Join a carbon boom to the starboard tail panel of a drone. The boom is 22 mm outside, 20 mm inside, and ends at y 800 (y runs aft). Its axis lies in the panel's mid-plane, and the panel slopes 33° from level, rising outboard.

The boom has a vertical 3.4 mm hole on top at y 750, for an M3 thumb screw, and 2.5 mm holes underneath at y 766 and 780. The foam panel's leading edge crosses the axis at y 816; its chord there is 129 mm and it is about 13.3 mm thick. Its screw holes are at y 822 and 838, square to the panel. A thin cover lies flush in its underside from y 841 aft.

A flat servo lead, 1.6 x 4.8 mm, comes out of the boom and must reach the panel's underside. A groove in the foam, open below, takes it aft from the leading edge, 4 to 8 mm inboard of the boom's axis; its roof is 3.3 mm under the mid-plane. A hard landing brings 25 N, acting at y 883. Dusty fields, 100 a year.

One end is a plug for a round tube, the other must fit a wing section, and a lead runs through both. I sinter it in PA12, which forms all that in one piece.

The spigot is 19.7 mm across and goes 60 mm into the boom. Its 16 mm bore carries the lead. At the boom's end the landing gives 25 x 83 = 2.1 N m, or 5 MPa in the ring that is left. A melted-in M3 insert takes the thumb screw, and two pilot holes below take tapping screws. All three stand vertical, so 33° off the panel's own square.

Behind the boom an oval body splits into two jaws. They run back to y 880 over the foam, thinning to about 2 mm. Two long screws from below pull them together, with their heads sunk in the lower jaw. That jaw is relieved by 1 mm over the cover, so it bears on foam and can't pinch the lead. A slot 5.4 mm wide, from 2.6 to 8 mm inboard of the axis, takes the lead flat under the leading edge, with 0.3 mm to spare on each side. The foam groove is narrower: with the slot it leaves 4 x 3 mm, and the lead, 4.8 mm wide, passes that neither flat nor on edge. So I ask the panel's designer to move the groove's outboard wall out by 1.4 mm over its whole length, in line with the slot. That leaves 1.35 mm of foam between the groove and the 2.5 mm screw holes.

The model, in CadQuery:

```python
"""Starboard tail saddle."""

import math
import cadquery as cq

FIT = 0.1  # glue line or sliding play, a side
LEAD_IN = 0.6  # chamfer on what is pushed together
EDGE = 3.2  # trailing edges, the thinnest foam that fills
INSERT_D = 4
BOOM_X = 196
BOOM_BORE = 20
BOOM_Y = (285, 800)
BOOM_SCREW, SPIGOT_SCREWS = 50, (766, 780)  # from each end; the y of the two underneath
SPIGOT_D, SPIGOT_L, SADDLE_BORE = BOOM_BORE - FIT, 60, 16
TAIL_FOIL = [(u, t, -t) for u, t in [(0, 0), (0.4, 0.82), (1.25, 1.42), (2.5, 1.96), (5, 2.67), (10, 3.51), (15, 4.01), (20, 4.3), (30, 4.5), (40, 4.35), (50, 3.97),
                                     (60, 3.42), (70, 2.75), (80, 1.97), (90, 1.09), (100, 0)]]  # NACA 0009
TAIL_ANGLE = 33
TAIL_ROOT = 14
TAIL = [(0, 824, 193, 0, 1), (408, 810, 82, 0, 1.15)]  # place along the panel, leading edge, chord, height, thickness against the foil's
TAIL_COVER = [(TAIL_ROOT, 836), (110, 836), (200, 841), (314, 842), (314, 854), (70, 854), (70, 866), (TAIL_ROOT, 866)]
SADDLE_S = BOOM_X / math.cos(math.radians(TAIL_ANGLE))
SADDLE = [(800, 12, 12), (815, 12.5, 12.5), (835, 12, 13), (860, 8.5, 11), (872, 5.8, 9.4), (880, 3, 8.2)]  # y, half width, half height
SADDLE_SCREWS, SADDLE_SEAT, SADDLE_RELIEF = (822, 838), -8.3, 1


def between(rows, at):
    """The row at a station, on curves through the given rows that never overshoot them."""
    k = max(0, min(len(rows) - 2, sum(row[0] <= at for row in rows) - 1))
    step = rows[k + 1][0] - rows[k][0]
    t = (at - rows[k][0]) / step

    def slope(j, i):
        p, q = ((rows[n + 1][i] - rows[n][i]) / (rows[n + 1][0] - rows[n][0]) for n in (max(j - 1, 0), min(j, len(rows) - 2)))
        return 2 * p * q / (p + q) if p * q > 0 else 0

    return (at, *((1 + 2 * t) * (1 - t) ** 2 * rows[k][i] + t * t * (3 - 2 * t) * rows[k + 1][i] + step * t * (1 - t) * ((1 - t) * slope(k, i) - t * slope(k + 1, i))
                  for i in range(1, len(rows[0]))))


def stations(first, last, count):
    """Stations from first to last."""
    return [first + (last - first) * k / (count - 1) for k in range(count)]


def rod(start, way, d, length):
    """A cylinder from a point, along a direction."""
    return cq.Solid.makeCylinder(d / 2, length, cq.Vector(start), cq.Vector(way))


def ring(d, count, start=0):
    return [(d / 2 * math.cos(math.radians(start + 360 * k / count)), d / 2 * math.sin(math.radians(start + 360 * k / count))) for k in range(count)]


def foil(x, nose, chord, level, thick=1):
    """The tail's aerofoil section at x."""
    upper, lower = (
        [cq.Vector(x, nose + chord * row[0] / 100, level + chord * thick * row[side] / 100 + sign * EDGE / 2 * row[0] / 100) for row in TAIL_FOIL]
        for side, sign in ((1, 1), (2, -1))
    )
    steps = [math.sqrt(row[0] / 100) for row in TAIL_FOIL]
    return cq.Wire.assembleEdges([
        cq.Edge.makeSpline(upper, parameters=steps),
        cq.Edge.makeLine(upper[-1], lower[-1]),
        cq.Edge.makeSpline(lower[::-1], parameters=[1 - s for s in steps[::-1]]),
    ])


def panel_skin(first=TAIL_ROOT, last=TAIL[1][0]):
    return cq.Solid.makeLoft([foil(*between(TAIL, s)) for s in (first, last)])


def oval(y, a, b):
    """A smooth closed section of the saddle at y, with half axes a and b."""
    points = [cq.Vector(SADDLE_S + a * u, y, -b * v) for u, v in ring(2, 16)]
    return cq.Wire.assembleEdges([cq.Edge.makeSpline(points, periodic=True, parameters=list(range(17)))])


def above_cover(depth):
    """The panel's skin, raised so far."""
    return panel_skin(0).moved(cq.Location((0, 0, depth)))


PANEL_UP = cq.Vector(math.sin(math.radians(TAIL_ANGLE)), 0, math.cos(math.radians(TAIL_ANGLE)))  # the upright, on the panel
SADDLE_INSERT = cq.Vector(SADDLE_S, BOOM_Y[1] - BOOM_SCREW, 0) + PANEL_UP * (SPIGOT_D / 2 - 0.5)


def make_port_tail_saddle():
    """The port one, mirrored below for starboard. On the panel's axes: x outboard up its slope from the apex where the two panels meet, y as in the brief, z square to the panel."""
    tip = (SADDLE_S, BOOM_Y[1] - SPIGOT_L, 0)
    # the lower jaw bears on the foam, and can't pinch the cover onto the servo's lead
    relief = (
        cq.Workplane("XY")
        .polyline(TAIL_COVER)
        .close()
        .offset2D(SADDLE_RELIEF, "intersection")
        .extrude(-20)
        .intersect(above_cover(-SADDLE_RELIEF))
    )
    rows = [between(SADDLE, y) for y in stations(SADDLE[0][0], SADDLE[-1][0], 10)]
    # the servo lead, 4.8 wide, passes flat under the leading edge
    lead = (
        cq.Workplane("XY")
        .box(8 - 2.6, 834 - (BOOM_Y[1] + 2), 2.2 + 6.3, centered=False)
        .translate((SADDLE_S - 8, BOOM_Y[1] + 2, -6.3))
    )
    saddle = (
        cq.Workplane("XZ", origin=tip)
        .circle(SPIGOT_D / 2 - FIT)
        .extrude(-(SPIGOT_L + 1))
        .faces("<Y")
        .edges()
        .chamfer(LEAD_IN)
        .union(cq.Solid.makeLoft([oval(*row) for row in rows]))
        .cut(panel_skin())
        .cut(relief)
        .cut(rod(tip, (0, 1, 0), SADDLE_BORE, SPIGOT_L + 11))
        .union(rod(SADDLE_INSERT - PANEL_UP * 0.5, PANEL_UP * -1, 8, 5))
        .cut(rod(SADDLE_INSERT + PANEL_UP, PANEL_UP * -1, INSERT_D, 8))
        .cut(lead)
    )
    for y in SPIGOT_SCREWS:
        saddle = (
            saddle
            .union(rod(cq.Vector(SADDLE_S, y, 0) - PANEL_UP * (SADDLE_BORE / 2 + 1), PANEL_UP, 5.5, 4.5))
            .cut(rod((SADDLE_S, y, 0), PANEL_UP * -1, 1.7, SPIGOT_D))
        )
    for y in SADDLE_SCREWS:
        saddle = (
            saddle
            .cut(rod((SADDLE_S, y, SADDLE_SEAT), (0, 0, -1), 4.6, 6))
            .cut(rod((SADDLE_S, y, SADDLE_SEAT), (0, 0, 1), 2.5, 8))
            .cut(rod((SADDLE_S, y, 0), (0, 0, 1), 1.7, 11.4))
        )
    return saddle


result = make_port_tail_saddle().mirror("YZ")
```
